We need the top layer of a servo housing, with the mounting tabs, upper shaft seats and end stops. Datum: centre of the housing's base, x lengthwise, z up, mm.

- Middle case: seam z 24.2, outline 40.1 x 19.6, recess 39.1 x 18.6 x 0.6 deep.
- Plate cut-out 41.5 x 21. Grommets on 49 x 10 centres: neck 4.6 with a 3 wide key outward, groove 2.4, lower groove face z 27.5, flanges 8.1 wide, reaching 3.7 inward.
- Output, x −9.75: open bearing 6 x 10 x 2.5 from z 33.9, 165 N sideways; wheel 16.7 up to z 31; arm above z 38.9.
- Stop pin 2 diameter, radius 5.7, top z 33.5, toward −x at neutral: stop it at ±100 degrees, 125 N.
- Grooved bushes 3.6 x 1.5 from z 33.7 at x 1.25 (pin 2, up to z 35.5) and x 10.25, over wheels of 14.5 (up to z 33.5) and 15 (up to z 26.6).
- Screws 2 at (±17.6, ±7.3), ending at z 30.
- Label 10 x 13.

Dusty; 60,000 yearly.

One moulding has to hold bearing, bushes, stops and tabs in line, so I use PC, moulded round the two bushes. The mould parts at the tabs' underside, z 27.5, and the walls taper away from there both up and down.

The tabs are 2.5 mm thick, 0.1 mm more than the grommet's groove, so the rubber grips. A 1.2 mm gusset between each pair of grommets ties the tab to the body. The slots run out to the ends, so the grommets slide in.

Inside, two posts hang from the ceiling as end stops. A flat post would take the 125 N along a line. Each is hollowed to the pin's radius, which spreads the load over about 3 mm², some 42 MPa. Their lower corners also lead the bearing into its seat.

The screws cut their own thread in 1.7 mm pilots, which they enter by 6.4 mm. A collar round the shaft rises to z 38, 0.9 mm below the arm. The label has a flat on the roof, and three shallow grooves cross each shoulder.

The 6.6 mm hole in the roof leaves 0.3 mm all round the 6 mm shaft, and the bearing behind it is open, so by itself the hole would let dust in. I therefore put a felt washer 9 x 6 x 1.5 on the collar's floor, z 37.7, where the arm presses it to 1.2 mm. It goes over the shaft just before the arm, so it is packed with the arms.

The model, in CadQuery:

```python
"""Top case."""

import cadquery as cq
from math import atan2, cos, degrees, radians, sin, sqrt, tan

LENGTH, WIDTH, HEIGHT, CORNER = 40.5, 20, 38, 1.3
DRAFT, WALL = 0.6, 1.2
SEAM_MID = 11.5
SEAM_TOP = 24.2
SPACER_PROUD = 0.05
RIM = 0.5
LIP_PLAY = 0.05
SCREW_X, SCREW_Y, SCREW_SEAT = 17.6, 7.3, 2
SCREW_LENGTH = 28
SCREW_PILOT = 1.7
SCREW_BOSS = 2.2
LEAD_IN = 0.3
SLOPE = tan(radians(DRAFT))
TOP_INSET = SPACER_PROUD + (SEAM_TOP - SEAM_MID) * SLOPE
TAB_Z, TAB_TOP, TAB_END, TAB_TIP_WIDTH, TAB_CHAMFER = 27.5, 30, 27, 18.8, 0.25
TAB_HOLE, TAB_SLOT, TAB_PITCH_X, TAB_PITCH_Y = 4.6, 3, 49, 10  # standard servo mount, 49 x 10
HAUNCH_Z, SHOULDER_Z, ROOF_Z, SHOULDER_ROUND = 31.8, 35, 36.5, 0.45
ARCH_START, ARCH_MID, ARCH_END, CHEEK = 13.6, (19.2, 32.6), 22.5, 0.8
CAP_LEDGE, CAP_INSET, CAP_END, CAP_CORNER = 0.5, 2.2, 13.2, 3.2
GUSSET_END, GUSSET_TOP, GUSSET_WIDTH, SEAT_ROUND = 26, 31.5, 1.2, 1.8
GROOVE_X, GROOVE_PITCH, GROOVE_WIDTH, GROOVE_DEPTH, GROOVE_Y, GROOVE_Z = -3.4, 2.3, 1.2, 0.35, 5, 31.2
COLLAR_D, COLLAR_BORE, COLLAR_FLOOR, SHAFT_HOLE = 12.4, 9.2, 37.7, 6.6
OUTPUT_ROOM, GEAR_ROOM, CEILING_Z = 8.75, 8.35, 35.2
POST_X, POST_Y, POST_THICK, POST_CLEAR = 1.3, 4.7, 3.5, 0.15
WHEEL_1_MODULE, MOTOR_PINION_TEETH, WHEEL_1_TEETH = 0.3, 10, 50
OUTPUT_MODULE, PINION_3_TEETH, OUTPUT_TEETH = 0.5, 12, 32
OUTPUT_X = -9.75
MIDDLE_X = OUTPUT_X + OUTPUT_MODULE * (OUTPUT_TEETH + PINION_3_TEETH) / 2
MOTOR_X = MIDDLE_X + WHEEL_1_MODULE * (WHEEL_1_TEETH + MOTOR_PINION_TEETH) / 2
TONGUE_Z = 23.6
DECK_Z = 23
WHEEL_1_FACE, WHEEL_2_FACE, WHEEL_3_FACE, OUTPUT_FACE = 1.2, 1.5, 2, 4
GEAR_FLOAT = 0.2
OUTPUT_FLOAT = 0.1
GEAR_CLEAR = 0.3
CASE_GAP = 0.2
GEAR_STEP, GEAR_SEAT_Z = GEAR_FLOAT + GEAR_CLEAR, DECK_Z + CASE_GAP
PINION_1_LENGTH = WHEEL_1_FACE + WHEEL_2_FACE + 2 * GEAR_STEP
STUB_3_LENGTH = WHEEL_3_FACE + CASE_GAP  # the stub stands proud of wheel 3 and keeps its teeth off the roof's bushes
PINION_3_LENGTH = OUTPUT_FACE + OUTPUT_FLOAT + GEAR_CLEAR + STUB_3_LENGTH
OUTPUT_Z = GEAR_SEAT_Z + PINION_1_LENGTH
BUSH_Z = OUTPUT_Z + PINION_3_LENGTH + GEAR_FLOAT
EDGE = 0.1
PIN_D = 2
PIN_SEAT = 2.01
MIDDLE_PIN_LENGTH = 13.8
PIN_FLOAT = 0.1
BUSH_D, BUSH_LENGTH, BUSH_WAIST, BUSH_GROOVE, BUSH_BOSS, BUSH_PROUD = 3.6, 1.5, 3.2, 0.5, 6.4, 0.1
MIDDLE_PIN_Z = GEAR_SEAT_Z - BUSH_LENGTH
UPPER_D, UPPER_WIDTH = 10, 2.5
UPPER_Z = BUSH_Z + CASE_GAP
RING = 0.6
STOP_R = 5.7
TRAVEL, OVERTRAVEL = 90, 10  # the widest command, and how far beyond it the hard stops stand
CORNERS = [(sx * SCREW_X, sy * SCREW_Y) for sx in (-1, 1) for sy in (-1, 1)]
BUSHES = [(MIDDLE_X, 0, BUSH_Z), (MOTOR_X, 0, BUSH_Z)]


def level(z):
    return cq.Workplane("XY", origin=(0, 0, z))


def across(half):
    """The XZ plane at y = half; a profile extruded by 2 * half from it is centred on the case."""
    return cq.Workplane("XZ", origin=(0, half, 0))


def polar(r, angle):
    return r * cos(angle), r * sin(angle)


def disc(d, z, *places):
    return level(z).pushPoints(places).circle(d / 2)


def plan(inset):
    """The case's outline, drawn in by inset."""
    return cq.Sketch().rect(LENGTH - 2 * inset, WIDTH - 2 * inset).vertices().fillet(CORNER - inset)


def nose(half, end, z, corner=0):
    """An outline that is round about the output end and square toward the motor."""
    centre = (WIDTH - LENGTH) / 2
    outline = level(z).moveTo(centre, -half).lineTo(end - corner, -half)
    if corner:
        outline = outline.tangentArcPoint((end, corner - half), relative=False)
    outline = outline.lineTo(end, half - corner)
    if corner:
        outline = outline.tangentArcPoint((end - corner, half), relative=False)
    return outline.lineTo(centre, half).threePointArc((centre - half, 0), (centre, -half)).close()


def funnel(d, z, x=0, y=0):
    """The lead-in at the mouth of a bore that runs up from z."""
    return cq.Solid.makeCone(d / 2 + LEAD_IN, d / 2 - LEAD_IN, 2 * LEAD_IN, cq.Vector(x, y, z))


def half_width(z):
    """Half the top case's width above the tabs' underside, where its mould parts."""
    return WIDTH / 2 - TOP_INSET + (2 * TAB_Z - SEAM_TOP - z) * SLOPE


END_WALL = half_width(TAB_Z) + (LENGTH - WIDTH) / 2


def crown():
    """The round nose and the arch over the motor end, with their rounded shoulder."""
    arch = cq.Edge.makeThreePointArc(
        cq.Vector(ARCH_START, SHOULDER_Z), cq.Vector(*ARCH_MID), cq.Vector(ARCH_END, TAB_TOP)
    )
    tip = arch.endPoint() + arch.tangentAt(1) * 2
    sky = (
        across(WIDTH)
        .moveTo(ARCH_START, SHOULDER_Z)
        .threePointArc(ARCH_MID, (ARCH_END, TAB_TOP))
        .lineTo(tip.x, tip.y)
        .lineTo(TAB_END, HEIGHT)
        .lineTo(0, HEIGHT)
        .lineTo(0, SHOULDER_Z)
        .close()
        .extrude(2 * WIDTH)
        .edges(cq.selectors.NearestToPointSelector((ARCH_START, 0, SHOULDER_Z)))
        .fillet(2)
    )
    return (
        nose(half_width(TAB_Z + 1), ARCH_END + 0.5, TAB_Z + 1)
        .extrude(SHOULDER_Z - TAB_Z - 1, taper=DRAFT)
        .cut(sky)
        .faces()
        .filter(lambda f: f.normalAt().z > 0.05)
        .edges("not |Y")
        .fillet(SHOULDER_ROUND)
    )


def cap():
    """The bevelled flat that carries the label and the collar."""
    return (
        nose(half_width(SHOULDER_Z) - CAP_LEDGE, CAP_END, SHOULDER_Z, CAP_CORNER)
        .extrude(ROOF_Z - SHOULDER_Z, taper=degrees(atan2(CAP_INSET, ROOF_Z - SHOULDER_Z)))
        .faces(">Z")
        .edges()
        .fillet(1)
    )


def groove():
    """The cutter for one round-ended groove over a shoulder."""
    wall, ledge = half_width(SHOULDER_Z), half_width(SHOULDER_Z) - CAP_LEDGE
    floor = [
        (half_width(GROOVE_Z) - GROOVE_DEPTH, GROOVE_Z),
        (wall - GROOVE_DEPTH, SHOULDER_Z - GROOVE_DEPTH * 2),
        (ledge - CAP_INSET - GROOVE_DEPTH / 3, ROOF_Z - GROOVE_DEPTH),
        (GROOVE_Y, ROOF_Z - GROOVE_DEPTH),
    ]
    return (
        cq.Workplane("YZ", origin=(-GROOVE_WIDTH / 2, 0, 0))
        .polyline([*floor, (GROOVE_Y, HEIGHT), (WIDTH / 2 + 1, HEIGHT), (WIDTH / 2 + 1, GROOVE_Z)])
        .close()
        .extrude(GROOVE_WIDTH)
        .edges("(|Y and <Z) or (|Z and <Y)")
        .fillet(GROOVE_WIDTH / 2 - 0.05)
    )


def stop_posts():
    """The hard stops. Each is hollowed to the stop pin, so that 125 N at stall bears on 3 mm2; their lower corners lead the bearing in"""
    foot, gap = OUTPUT_Z + OUTPUT_FACE + OUTPUT_FLOAT + GEAR_CLEAR, UPPER_D + 2 * POST_CLEAR
    height = CEILING_Z - foot
    posts = (
        level(CEILING_Z)
        .moveTo(OUTPUT_X + POST_X + POST_THICK / 2, (POST_Y + WIDTH / 2) / 2)
        .rect(POST_THICK, WIDTH / 2 - POST_Y)
        .extrude(-height, taper=DRAFT)
    )
    pin = polar(STOP_R, radians(180 - TRAVEL - OVERTRAVEL))
    for r, (x, y) in ((gap / 2, (0, 0)), (PIN_D / 2, pin)):
        posts = posts.cut(cq.Solid.makeCone(r + height * SLOPE, r, height, cq.Vector(OUTPUT_X + x, y, foot)))
    return posts.mirror("XZ", union=True).cut(funnel(gap, foot, OUTPUT_X))


def gear_floor(z, inset=0):
    """The outline of the gear chamber, drawn in by inset."""
    end, half, room = END_WALL - WALL - inset, GEAR_ROOM - inset, OUTPUT_ROOM - inset
    boss_x, boss_y = SCREW_X - SCREW_BOSS - inset, SCREW_Y - SCREW_BOSS - inset
    neck = OUTPUT_X + sqrt(room**2 - half**2)
    outline = (
        level(z)
        .moveTo(neck, -half)
        .lineTo(boss_x, -half)
        .lineTo(boss_x, -boss_y)
        .lineTo(end, -boss_y)
        .lineTo(end, boss_y)
        .lineTo(boss_x, boss_y)
        .lineTo(boss_x, half)
        .lineTo(neck, half)
        .threePointArc((OUTPUT_X - room, 0), (neck, -half))
        .close()
    )
    floor = cq.Face.makeFromWires(outline.val())
    rounds = [
        (neck, half, 0.6 + inset),
        (boss_x, boss_y, SCREW_BOSS + inset),
        (boss_x, half, 0.6 - inset),
        (end, boss_y, 0.6 - inset),
    ]
    for x, y, r in rounds:
        floor = floor.fillet2D(r, [v for v in floor.Vertices() if abs(v.X - x) < 0.01 and abs(abs(v.Y) - y) < 0.01])
    return floor.outerWire()


def gear_room():
    """The chamber under the top case's roof."""
    eaves = SHOULDER_Z - 1
    chamber = cq.Workplane(
        obj=cq.Solid.makeLoft([gear_floor(TONGUE_Z), gear_floor(eaves, (eaves - TONGUE_Z) * SLOPE)], True)
    )
    vault = (
        cq.Workplane("XY", origin=((OUTPUT_X + MOTOR_X) / 2 - 2.8, 0, eaves))
        .slot2D(MOTOR_X - OUTPUT_X - 5.6 + 2 * GEAR_ROOM - 0.4, 2 * GEAR_ROOM - 0.4)
        .extrude(CEILING_Z - eaves, taper=55)
    )
    arch = (
        across(WIDTH)
        .moveTo(ARCH_START - 3, eaves + 0.1)
        .threePointArc((ARCH_MID[0] - 0.7, ARCH_MID[1] - 1), (ARCH_END - 0.9, TAB_TOP - 0.9))
        .lineTo(ARCH_END, HEIGHT)
        .lineTo(ARCH_START - 3, HEIGHT)
        .close()
        .extrude(2 * WIDTH)
    )
    return (
        chamber.union(vault)
        .cut(arch)
        .cut(disc(COLLAR_D, UPPER_Z, (OUTPUT_X, 0)).extrude(2))
        .cut(disc(BUSH_BOSS, BUSH_Z + BUSH_PROUD, (MIDDLE_X, 0), (MOTOR_X, 0)).extrude(2))
        .cut(stop_posts())
    )


def bush_outside():
    r, waist, low, high = BUSH_D / 2, BUSH_WAIST / 2, (BUSH_LENGTH - BUSH_GROOVE) / 2, (BUSH_LENGTH + BUSH_GROOVE) / 2
    return [(r, 0), (r, low), (waist, low), (waist, high), (r, high), (r, BUSH_LENGTH)]


def bush_room():
    return (
        cq.Workplane("XZ")
        .polyline([(0, 0), *bush_outside(), (0, BUSH_LENGTH)])
        .close()
        .revolve(360, (0, 0, 0), (0, 1, 0))
    )


def make_top_case():
    half = half_width(TAB_Z)

    # Tabs and the haunch beside the nose
    side = [(-TAB_END, TAB_TIP_WIDTH / 2), (-ARCH_END - 0.6, half), (ARCH_END + 0.6, half), (TAB_END, TAB_TIP_WIDTH / 2)]
    plate = (
        cq.Sketch()
        .polygon([*[(x, -y) for x, y in side], *side[::-1], (-TAB_END, -TAB_TIP_WIDTH / 2)])
        .vertices("<X or >X")
        .fillet(0.6)
    )
    case = level(TAB_Z).placeSketch(plate).extrude(HAUNCH_Z - TAB_Z, taper=DRAFT)
    for sky in (
        [(-TAB_END - 1, TAB_TOP), (-ARCH_END, TAB_TOP), (-END_WALL, HAUNCH_Z), (-END_WALL, HEIGHT), (-TAB_END - 1, HEIGHT)],
        [(0, TAB_TOP), (TAB_END + 1, TAB_TOP), (TAB_END + 1, HEIGHT), (0, HEIGHT)],
    ):
        case = case.cut(across(WIDTH).polyline(sky).close().extrude(2 * WIDTH))
    case = case.union(crown()).union(cap())

    # Seats for the grommets, between thin cheeks
    brow = radians(55)
    motor_seat = (
        across(half - CHEEK)
        .moveTo(END_WALL, TAB_TOP)
        .lineTo(END_WALL, GUSSET_TOP - 0.6)
        .tangentArcPoint((SEAT_ROUND * (cos(brow) - 1), SEAT_ROUND * sin(brow)))
        .polarLine(3, 90 + 55)
        .lineTo(END_WALL, SHOULDER_Z)
        .lineTo(END_WALL + TAB_HOLE, SHOULDER_Z)
        .lineTo(END_WALL + TAB_HOLE, TAB_TOP)
        .close()
        .extrude(2 * (half - CHEEK))
    )
    output_seat = (
        across(half - CHEEK)
        .moveTo(-END_WALL - TAB_HOLE / 2, TAB_TOP + TAB_HOLE / 2)
        .rect(TAB_HOLE, TAB_HOLE)
        .extrude(2 * (half - CHEEK))
    )
    case = case.cut(motor_seat).cut(output_seat)
    for way in (-1, 1):
        gusset = [
            (way * (END_WALL - 1), TAB_TOP - 1),
            (way * GUSSET_END, TAB_TOP - 1),
            (way * GUSSET_END, TAB_TOP + 0.1),
            (way * END_WALL, GUSSET_TOP - 0.1),
            (way * (END_WALL - 1), GUSSET_TOP - 0.1),
        ]
        case = case.union(across(GUSSET_WIDTH / 2).polyline(gusset).close().extrude(GUSSET_WIDTH))
    case = (
        case.edges()
        .filter(
            lambda e: abs(abs(e.Center().y) - GUSSET_WIDTH / 2) < 0.01
            and e.Center().z > TAB_TOP + 0.5
            and e.Length() > 4
        )
        .fillet(0.4)
    )

    # Skirt and tongue
    skirt = (
        level(SEAM_TOP)
        .placeSketch(plan(TOP_INSET), plan(WIDTH / 2 - half).moved(cq.Location(cq.Vector(0, 0, TAB_Z - SEAM_TOP))))
        .loft()
    )
    tongue = level(TONGUE_Z).placeSketch(plan(TOP_INSET + RIM + LIP_PLAY)).extrude(SEAM_TOP - TONGUE_Z)
    case = case.union(skirt).union(tongue)

    # Collar round the shaft; its floor seats a felt washer 9 x 6 x 1.5, which the arm presses down to keep dust out
    ring = [
        (0, ROOF_Z),
        (COLLAR_D / 2, ROOF_Z),
        (COLLAR_D / 2, ROOF_Z + 0.3),
        (COLLAR_D / 2 - 0.2, ROOF_Z + 0.3),
        (COLLAR_D / 2 - 0.3, HEIGHT),
        (COLLAR_BORE / 2 + 0.1, HEIGHT),
        (COLLAR_BORE / 2, COLLAR_FLOOR),
        (0, COLLAR_FLOOR),
    ]
    collar = (
        cq.Workplane("XZ", origin=(OUTPUT_X, 0, 0))
        .polyline(ring)
        .close()
        .revolve(360, (0, 0, 0), (0, 1, 0))
        .faces(">Z")
        .edges(cq.selectors.RadiusNthSelector(-1))
        .fillet(0.8)
        .faces(">Z")
        .edges(cq.selectors.RadiusNthSelector(0))
        .fillet(0.3)
    )
    case = case.union(collar)

    # Grooves and mounting holes
    cutter = groove()
    for k in (-1, 0, 1):
        for turn in (0, 180):
            case = case.cut(cutter.rotate((0, 0, 0), (0, 0, 1), turn).translate((GROOVE_X + k * GROOVE_PITCH, 0, 0)))
    case = case.cut(level(TAB_Z).rarray(TAB_PITCH_X, TAB_PITCH_Y, 2, 2).circle(TAB_HOLE / 2).extrude(TAB_TOP - TAB_Z))
    case = case.cut(level(TAB_Z).rarray(2 * TAB_END, TAB_PITCH_Y, 2, 2).rect(TAB_HOLE, TAB_SLOT).extrude(TAB_TOP - TAB_Z))
    case = case.cut(  # the tabs' ends lead the grommets on
        across(WIDTH)
        .pushPoints([(way * TAB_END, z) for way in (-1, 1) for z in (TAB_Z, TAB_TOP)])
        .polygon(4, 2 * TAB_CHAMFER)
        .extrude(2 * WIDTH)
    )

    # Inside
    case = (
        case.cut(gear_room())
        .cut(disc(UPPER_D, UPPER_Z, (OUTPUT_X, 0)).extrude(UPPER_WIDTH + OUTPUT_FLOAT))
        .cut(funnel(UPPER_D, UPPER_Z, OUTPUT_X))
        .cut(disc(UPPER_D - 2 * RING, UPPER_Z, (OUTPUT_X, 0)).extrude(UPPER_WIDTH + OUTPUT_FLOAT + EDGE))
        .cut(disc(SHAFT_HOLE, UPPER_Z, (OUTPUT_X, 0)).extrude(HEIGHT - UPPER_Z))
    )
    for place in BUSHES:
        case = case.cut(bush_room().translate(place))
    case = case.cut(
        disc(PIN_SEAT, BUSH_Z, (MIDDLE_X, 0)).extrude(MIDDLE_PIN_Z + MIDDLE_PIN_LENGTH + PIN_FLOAT - BUSH_Z)
    )
    case = case.cut(
        disc(SCREW_PILOT, TONGUE_Z, *CORNERS).extrude(SCREW_SEAT + SCREW_LENGTH + 0.6 - TONGUE_Z, taper=DRAFT)
    )
    for x, y in CORNERS:
        case = case.cut(funnel(SCREW_PILOT, TONGUE_Z, x, y))
    return case


result = make_top_case()
```
